Two cylinders and two air passages of a pneumatic actuator end side by side under a cast cover. This seal keeps all four apart and closed to the outside. Datum: x from the mid-plane, y up from the base, in mm.

- Body face: cylinder mouths 22 across at (±16.5, 18.5); passages 3 across at (±26.7, 29).
- Cover: a recess with its wall at radius 12.8 round each cylinder and 3.9 round each passage, and 20 high between the cylinders. A flat metal plate forms its floor, 1.4 below the cover's face. The heads of the plate's three screws, 4.3 across and 1 high, stand in the recess at (±22.5, 34.6) and (-8.5, 5.4), in ears of 3.9 radius. Two switch notches in the cover's sides push the recess wall in, to 3.2 radius round (±32.8, 25.2).
- Pressure: up to 0.6 MPa, in a cylinder or in the passage beside it by turns.
- Air and grease, 5 to 50 °C.
- It must stay in the recess while the cover is offered up on edge.
- 20,000 a year, handled as one piece.

Nitrile stands the grease and the temperature, and compression moulding gives beads on both faces at once. Each bead is 1.1 mm wide and 1.8 high, so the 1.4 mm gap squeezes it by 22%.

A bead runs at 11.9 mm radius round each cylinder, 0.35 mm outside its mouth. Another runs at 2.6 mm round each passage, 0.55 mm outside its edge. Only 2.1 mm of metal lies between the two openings, so there the beads merge into one.

Loose loops would be awkward to place. A 0.8 mm web joins them, thin enough to stay 0.3 mm clear of body and plate. The web also clears the recess wall by 0.2 mm, and it stops short of the ears, 0.3 mm from the nearest screw heads. Twelve 2 mm pips reach past that wall and hold the gasket in until the cover is screwed down: ten reach 0.1 mm past it, and the two level with the cylinders' centres only 0.02 mm.

The model, in build123d:

```python
"""Blind gasket. Beads round each bore and passage and along the waist, on a web whose pips grip the wall of the recess."""

from math import acos, atan2, copysign, cos, degrees, hypot, radians, sin
from build123d import *

bore_x = 16.5
bore_z = 18.5
passage_x = 26.7
passage_z = 29
groove_x = 32.8
groove_zs = (11.3, 25.2)
notch_d = 4.4
bead_w = 1.1
bead_h = 1.8
bead_groove_w = 1.8
pip_d = bead_groove_w + 0.2
bead_r = 11.9
passage_bead_r, gasket_web_t, gasket_play, gasket_pip_angles = 2.6, 0.8, 0.2, (-95, -50, 0, 110)
plate_waist = 20
lobe_r, ear_r, ear_l, ear_fillet = 3.9, 3.9, 6, 1.2  # the recess round each passage and each of the plate's screws
notch_wall, recess_corner = 1, 3.5  # the recess gives way to the upper switch notches
plate_screws = [(-22.5, 34.6), (22.5, 34.6), (-8.5, 5.4)]  # the lower ear is off centre, so the plate goes in one way up only


def polar(r, angle):
    return r * cos(radians(angle)), r * sin(radians(angle))


def teardrops():
    """Two drop shapes, each round a bore and its passage."""
    big, small = bead_r + bead_groove_w / 2, lobe_r
    reach = hypot(passage_x - bore_x, passage_z - bore_z)
    nx, ny = polar(1, degrees(acos((big - small) / reach)))
    with BuildSketch() as drop:
        with BuildLine():
            back = ThreePointArc((big * nx, big * ny), (-big, 0), (big * nx, -big * ny))
            tip = ThreePointArc((reach + small * nx, -small * ny), (reach + small, 0), (reach + small * nx, small * ny))
            Line(back @ 1, tip @ 0)
            Line(tip @ 1, back @ 0)
        make_face()
    with BuildSketch() as pair:
        for side in (-1, 1):
            with Locations((side * bore_x, bore_z)):
                add(drop.sketch, rotation=degrees(atan2(passage_z - bore_z, side * (passage_x - bore_x))))
    return pair.sketch


def plate_outline(play, ears=plate_screws):
    """The blind cover's recess, with an ear for each screw, less play all round."""
    drops = teardrops()
    with BuildSketch() as outline:
        add(drops)
        with Locations((0, bore_z)):
            Rectangle(2 * bore_x, plate_waist)
        for x, y in ears:
            with Locations((x, y + copysign(ear_l / 2, bore_z - y))):
                SlotCenterToCenter(ear_l, 2 * ear_r, rotation=90)
        with Locations((-groove_x, groove_zs[1]), (groove_x, groove_zs[1])):
            Circle(notch_d / 2 + notch_wall, mode=Mode.SUBTRACT)
        offset(amount=-recess_corner)
        offset(amount=recess_corner + ear_fillet)
        offset(amount=-ear_fillet - play)
    return outline.sketch


outline = plate_outline(gasket_play, ears=())
rings = ((bore_x, bore_z, bead_r), (passage_x, passage_z, passage_bead_r))
pips = [Vector(bore_x, bore_z) + polar(bead_r, angle) for angle in gasket_pip_angles]
pips += [Vector(passage_x, passage_z) + polar(lobe_r - bead_groove_w / 2, angle) for angle in (0, 60)]
with BuildPart() as gasket:
    with BuildSketch(Plane.XY.offset((bead_h - gasket_web_t) / 2)):
        add(outline)
        with Locations([(side * pip.X, pip.Y) for pip in pips for side in (-1, 1)]):
            Circle(pip_d / 2)
    extrude(amount=gasket_web_t)
    with BuildSketch() as beads:
        with Locations((0, bore_z)):
            with GridLocations(0, plate_waist - bead_groove_w, 1, 2):
                Rectangle(2 * bore_x, bead_w)
        for grow, mode in ((bead_w / 2, Mode.ADD), (-bead_w / 2, Mode.SUBTRACT)):
            for x, z, r in rings:
                with Locations((-x, z), (x, z)):
                    Circle(r + grow, mode=mode)
        fillet([v for v in beads.vertices() if round(v.Y, 3) not in (bore_z, passage_z)], 0.5)
    extrude(amount=bead_h)
    for x, z, r in rings:
        with Locations((-x, z), (x, z)):
            Hole(r - bead_w / 2 - gasket_play)

result = gasket.part
```
